- Central housing of a geared servo: holds the motor, the lower shaft bearings and the electronics. 600 a year.
- Datum: body centre, z = 0 at the upper joint; lower joint at −44 mm. Lids of 100 × 51 mm close both, with M3 screws on 92 × 43; the upper lid also has ears, 132 mm over all.
- Lower bearings, with top faces: 28 × 8 at (−25.5, 0), −13.5; bush 10 × 8 at (−1.33, 2.54), −13.5; 16 × 5 at (16.74, 8.07), −6; 13 × 4 at (15.30, −8.37), −6.
- Gears: Ø38.9 on the first axis down to −13; Ø25.3 on the last down to −5.5.
- Motor: Ø36 × 35, axis (27.75, 0), face at −12, pilot Ø8, M3 on a 25 circle.
- Circuit board 90 × 41, top at −49.5.
- Magnet carrier Ø8, turning on the first axis, from −21.5 down to −47; wires pass beside it.
- Dowels: two Ø4 at (−8, −19) and (39, 13), 7 deep here; they locate the upper lid, which holds the upper bearings.
- O-rings of 2 mm cord: the upper one lies in this housing, the lower one in its lid, whose spigot of 95 × 46 with R18 corners stands 1.2 high and has an 8 mm gap in the middle of its −x end, so that the lid fits one way round only.
- Socket M10 × 0.75 in the −x end, z = −30.
- TO-247 brake resistor, 75 W in bursts.
- Largest bearing load 1.9 kN. Dust and splashes. Frame opening 101 × 52.

This housing must locate four bearings and a motor to each other, shed heat and keep splashes out. I mill it from 6061-T6 and anodise it. All four bearing seats are bored from above in one set-up, so the gear centres don't depend on re-clamping.

A deck splits the block. The gear room is 6 mm deep, with a sump to −13.5 for the large gear. The motor chamber and the electronics bay open downwards. The motor's screw heads are sunk 3.2 mm, because the Ø25.3 wheel sweeps over one of them.

Six outside grooves, 2.8 wide and 3 deep, add cooling surface. The top and bottom ones stop short of the corners, which leaves solid posts for the M3 threads. The price is a wall of only 1.15 mm between the grooves and the motor chamber.

The resistor lies in a 0.6 mm deep seat in the bay's roof, whose flanks stop it turning as its screw is tightened. Four posts carry the board and two pegs locate it.

The model, in CadQuery:

```python
"""Middle case. Origin in the upper joint face."""

import math
import cadquery as cq

LENGTH, WIDTH, CORNER_R = 100, 51, 4.5
MIDDLE_H = 44
LEAD_IN = 0.3
SCREW_PITCH = (92, 43)
SCREW_D = 3
SCREW_HOLE = 3.4
GROOVES, GROOVE_W, GROOVE_PITCH, GROOVE_START, GROOVE_DEPTH, CORE_R = 6, 2.8, 5.8, 5.3, 3, 10
RUN_OUT_D, SHORT_GROOVE = 25, (74, 23)  # the outer grooves: their run-out, and their length at full depth on side and end
SLOT_H, SLOT_LENGTH = 1.6, (81, 30.5)  # where the O-ring grooves open through side and end
LIP = (95, 46, 18)
RING_GROOVE_W = 2.6
DECK = -6
MOTOR_FACE = -12
SUMP = -13.5
BAY_ROOF = -23.5
DECK_POCKET = (92, 43, 16.5)
SUMP_R = 20
SUMP_END = 6
RECESS_H = 1.5
SPIGOT_PLAY = 0.05
COVER_KEY = (-48.5, 0, 2.5)
COVER_KEY_BLEND = 2
BAY_X, BAY_W, POCKET_R = (-41, 7), 41, 5.5  # the room over the board, and the pockets' inside corners
GUARD_D, GUARD_BORE = 12, 9  # a tube of the case that keeps the wires off the magnet carrier
DOWELS = [(-8, -19), (39, 13)]
DOWEL_SEAT = (3.98, 7)
DOWEL_PILOT = 3.8
DOWEL_LANDS = [(-8, -20.5, 5), (41.5, 15, 6.5)]  # x, y, radius
POSTS, POST_D, POST_H, PILLAR_R = [(x, y) for x in (-30, 12) for y in (-17, 17)], 6, 5.5, 4.5
PEGS, PEG_HOLE, PEG_PLAY, PEG_H, PEG_LAND_R = [(-37.5, 12.5), (4, 16.8)], 3, 0.08, 2, 2.5  # they locate the board
BOARD_SCREW_D = 2.5
POST_THREAD = 6
POST_DRILLED = 8
SOCKET_Z, SOCKET_SPOT_D = -30, 19
SOCKET_THREAD = 10
SOCKET_GLAND = (14, 1.2)
SOCKET_X = GROOVE_DEPTH - LENGTH / 2
GROOVE_Z = [GROOVE_START + k * GROOVE_PITCH - MIDDLE_H for k in range(GROOVES)]
STAGES = {4: (0.9, 12, 42), 3: (0.6, 12, 51), 2: (0.5, 12, 54), 1: (0.4, 13, 62)}
OUTPUT = (-25.5, 0)
BEARINGS = {"6002": (15, 32, 9), "6001": (12, 28, 8), "606": (6, 17, 6), "625": (5, 16, 5), "695": (5, 13, 4)}  # bore, outside, width
BUSH_D = 10
BUSH_L = 8
PRESS = 0.02
GAP = 0.5
SEAT_GRIP = 0.01
RELIEF_H = 0.2  # keeps an inner ring clear of the case
SEATS = {name: [(outside - SEAT_GRIP, width), ((inside + outside) / 2 + 1, width + RELIEF_H)] for name, (inside, outside, width) in BEARINGS.items()}
SEATS["bush"] = [(BUSH_D - PRESS, BUSH_L)]


def polar(centre, radius, angle):
    return centre[0] + radius * math.cos(math.radians(angle)), centre[1] + radius * math.sin(math.radians(angle))


def centres(stage):
    module, pinion, wheel = STAGES[stage]
    return module * (pinion + wheel) / 2


HEADING = {4: 6, 3: 17, 2: -95}  # from each wheel to its pinion
THIRD = polar(OUTPUT, centres(4), HEADING[4])
SECOND = polar(THIRD, centres(3), HEADING[3])
FIRST = polar(SECOND, centres(2), HEADING[2])
HEADING[1] = math.degrees(math.asin(-FIRST[1] / centres(1)))  # the motor stands on the centre line
MOTOR = polar(FIRST, centres(1), HEADING[1])
LOWER_SEATS = [("6001", OUTPUT, SUMP), ("bush", THIRD, SUMP), ("625", SECOND, DECK), ("695", FIRST, DECK)]
SHAFT_END = SUMP - BEARINGS["6001"][2]
MOTOR_D = 36
MOTOR_PLAY = 0.2
PILOT_D = 8
MOTOR_CIRCLE = 25
COUNTERBORE_D = 6
COUNTERBORE_H = 3.2
MOTOR_SCREWS = [polar(MOTOR, MOTOR_CIRCLE / 2, angle) for angle in (-90, 0, 90)]
BOARD_TOP = -MIDDLE_H - POST_H
RESISTOR = (-8.5, 7)
RESISTOR_BODY = (15.8, 20.7, 5)
RESISTOR_HEAD = 5.3
RESISTOR_SEAT_H, RESISTOR_SEAT_R, RESISTOR_PLAY = 0.6, 3.5, 0.4  # the seat's flanks keep the TO-247 body from turning
RESISTOR_THREAD = 6
RESISTOR_DRILLED = 7.5
RESISTOR_Z = BAY_ROOF + RESISTOR_SEAT_H
TAP_DRILL = {2.5: 2.05, 3: 2.5, 4: 3.3, 5: 4.2}


def grown(size, by):
    return size[0] + 2 * by, size[1] + 2 * by, size[2] + by


def rounded(length, width, radius):
    """The outline of a rectangle with round corners."""
    return cq.Workplane("XY").rect(length - 2 * radius, width - 2 * radius).offset2D(radius)


def bore(z, way, steps, mouth=LEAD_IN, point=False):
    """A stepped hole about z that starts at height z and goes up (1) or down (-1). steps: diameter, depth of its end."""
    radius = steps[0][0] / 2
    points, depth = [(0, 0), (radius + mouth, 0)], mouth
    for d, end in steps:
        points += [(d / 2, depth), (d / 2, end)]
        depth = end
    points.append((0, depth + point * steps[-1][0] / 2 / math.tan(math.radians(70))))
    section = [(r, z + way * h) for r, h in dict.fromkeys(points)]
    return cq.Workplane("XZ").polyline(section).close().revolve(360, (0, 0, 0), (0, 1, 0))


def cut_bores(part, places, hole):
    """Takes a revolved hole out of the part at each place."""
    for x, y in places:
        part = part.cut(hole.translate((x, y, 0)))
    return part


def pocket(outline, lands, radius, height):
    """An outline less round lands (x, y, radius), with the inside corners that a cutter leaves, extruded from z = 0."""
    # the area that the cutter's axis can reach, then the cutter's radius around it
    reach = outline.offset2D(-radius).extrude(-1)
    for x, y, land in lands:
        reach = reach.cut(cq.Workplane("XY", origin=(x, y, 0)).circle(land + radius).extrude(2, both=True))
    return reach.faces(">Z").wires().toPending().offset2D(radius).extrude(height, combine=False)


def sump():
    x, y, land = DOWEL_LANDS[0]
    outline = (
        cq.Workplane("XY")
        .moveTo(OUTPUT[0], SUMP_R)
        .threePointArc((OUTPUT[0] - SUMP_R, 0), (OUTPUT[0], -SUMP_R))
        .lineTo(SUMP_END, -SUMP_R)
        .lineTo(SUMP_END, SUMP_R)
        .close()
    )
    return pocket(outline, [(x, y, land + GAP)], POCKET_R, DECK - SUMP)


def recess():
    """Takes the cover's spigot one way round only."""
    return pocket(rounded(*grown(LIP, SPIGOT_PLAY)), [COVER_KEY], COVER_KEY_BLEND, RECESS_H)


def ring_groove(overshoot=8):
    """An O-ring's groove: it passes inside the corner posts and is open between them."""
    return (
        rounded(*grown(LIP, RING_GROOVE_W)).extrude(-SLOT_H)
        .union(cq.Workplane("XY").rect(SLOT_LENGTH[0], WIDTH + 2 * overshoot).extrude(-SLOT_H))
        .union(cq.Workplane("XY").rect(LENGTH + 2 * overshoot, SLOT_LENGTH[1]).extrude(-SLOT_H))
        .cut(rounded(*LIP).extrude(-SLOT_H))
    )


def bay(height):
    outline = cq.Workplane("XY").center(sum(BAY_X) / 2, 0).rect(BAY_X[1] - BAY_X[0], BAY_W)
    lands = [*[(x, y, PILLAR_R) for x, y in POSTS if x < BAY_X[1]], *[(*peg, PEG_LAND_R) for peg in PEGS]]
    guard = cq.Workplane("XY", origin=(*OUTPUT, 0)).circle(GUARD_D / 2).extrude(height)
    return pocket(outline, lands, POCKET_R, height).cut(guard)


def pin(d, length, edge):
    return cq.Workplane("XY").circle(d / 2).extrude(length).edges("%CIRCLE").chamfer(edge)


case = rounded(LENGTH, WIDTH, CORNER_R).extrude(-MIDDLE_H)

groove = (
    cq.Workplane("XY").rect(2 * LENGTH, 2 * WIDTH).extrude(GROOVE_W)
    .cut(rounded(LENGTH - 2 * GROOVE_DEPTH, WIDTH - 2 * GROOVE_DEPTH, CORE_R).extrude(GROOVE_W))
)
for z in GROOVE_Z[1:-1]:
    case = case.cut(groove.translate((0, 0, z)))

for z in (GROOVE_Z[0], GROOVE_Z[-1]):
    sides = (
        cq.Workplane("XY", origin=(0, 0, z))
        .rarray(1, WIDTH - 2 * GROOVE_DEPTH + RUN_OUT_D, 1, 2)
        .slot2D(SHORT_GROOVE[0] + RUN_OUT_D, RUN_OUT_D)
        .extrude(GROOVE_W)
    )
    ends = (
        cq.Workplane("XY", origin=(0, 0, z))
        .rarray(LENGTH - 2 * GROOVE_DEPTH + RUN_OUT_D, 1, 2, 1)
        .slot2D(SHORT_GROOVE[1] + RUN_OUT_D, RUN_OUT_D, 90)
        .extrude(GROOVE_W)
    )
    case = case.cut(sides).cut(ends)

case = case.cut(ring_groove())

# the corner posts are tapped through into the nearest open groove
corners = [(x * SCREW_PITCH[0] / 2, y * SCREW_PITCH[1] / 2) for x in (-1, 1) for y in (-1, 1)]
case = cut_bores(case, corners, bore(0, -1, [(SCREW_D, -GROOVE_Z[-2] - GROOVE_W)], 0))
case = cut_bores(case, corners, bore(-MIDDLE_H, 1, [(SCREW_D, MIDDLE_H + GROOVE_Z[1])], 0))

# gear deck
case = case.cut(pocket(rounded(*DECK_POCKET), DOWEL_LANDS, POCKET_R, DECK))
case = case.cut(sump().translate((0, 0, SUMP)))
for name, axis, z in LOWER_SEATS:
    case = cut_bores(case, [axis], bore(z, -1, SEATS[name]))
case = cut_bores(case, [MOTOR], bore(DECK, -1, [(PILOT_D, DECK - MOTOR_FACE)], 0))
case = cut_bores(case, MOTOR_SCREWS, bore(DECK, -1, [(COUNTERBORE_D, COUNTERBORE_H), (SCREW_HOLE, DECK - MOTOR_FACE)], 0))
case = cut_bores(case, DOWELS, bore(0, -1, [DOWEL_SEAT, (DOWEL_PILOT, DOWEL_SEAT[1] + 1)], point=True))

# recess for the cover's spigot, motor chamber, bay with the guard, and the board's posts and pegs
floor = RECESS_H - MIDDLE_H
case = case.cut(recess().translate((0, 0, -MIDDLE_H)))
case = cut_bores(case, [MOTOR], bore(floor, 1, [(MOTOR_D + MOTOR_PLAY, MOTOR_FACE - floor)]))
case = case.cut(bay(BAY_ROOF - floor).translate((0, 0, floor)))
case = cut_bores(case, [OUTPUT], bore(SHAFT_END - RELIEF_H, -1, [(GUARD_BORE, SHAFT_END - floor)]))
board_peg = pin(PEG_HOLE - PEG_PLAY, floor - BOARD_TOP + PEG_H + GAP, LEAD_IN)
for x, y in PEGS:
    case = case.union(board_peg.translate((x, y, BOARD_TOP - PEG_H)))
case = case.union(
    cq.Workplane("XY", origin=(0, 0, BOARD_TOP)).pushPoints(POSTS).circle(POST_D / 2).extrude(floor - BOARD_TOP)
)
case = cut_bores(case, POSTS, bore(BOARD_TOP, 1, [(BOARD_SCREW_D, POST_THREAD), (TAP_DRILL[BOARD_SCREW_D], POST_DRILLED)], 0, True))

# seat and blind thread of the brake resistor
seat_w, seat_l = RESISTOR_BODY[0] + RESISTOR_PLAY, RESISTOR_BODY[1] + 2 * RESISTOR_SEAT_R
seat_x, seat_y = RESISTOR[0], RESISTOR[1] + RESISTOR_HEAD - RESISTOR_BODY[1] / 2
case = case.cut(rounded(seat_w, seat_l, RESISTOR_SEAT_R).extrude(RESISTOR_SEAT_H).translate((seat_x, seat_y, BAY_ROOF)))
case = case.edges(
    cq.selectors.BoxSelector(
        (seat_x - seat_w / 2 - GAP, seat_y - seat_l / 2 - GAP, BAY_ROOF - 0.01),
        (seat_x + seat_w / 2 + GAP, seat_y + seat_l / 2 + GAP, BAY_ROOF + 0.01),
    )
).chamfer(LEAD_IN)
case = cut_bores(case, [RESISTOR], bore(RESISTOR_Z, 1, [(SCREW_D, RESISTOR_THREAD), (TAP_DRILL[SCREW_D], RESISTOR_DRILLED)], 0, True))

# seat of the socket
port = bore(-GROOVE_DEPTH, 1, [(SOCKET_SPOT_D, GROOVE_DEPTH), (SOCKET_GLAND[0], GROOVE_DEPTH + SOCKET_GLAND[1]),
                               (SOCKET_THREAD, BAY_X[0] + LENGTH / 2)], 0)
case = case.cut(port.rotate((0, 0, 0), (0, 1, 0), 90).translate((SOCKET_X, 0, SOCKET_Z)))

result = case
```
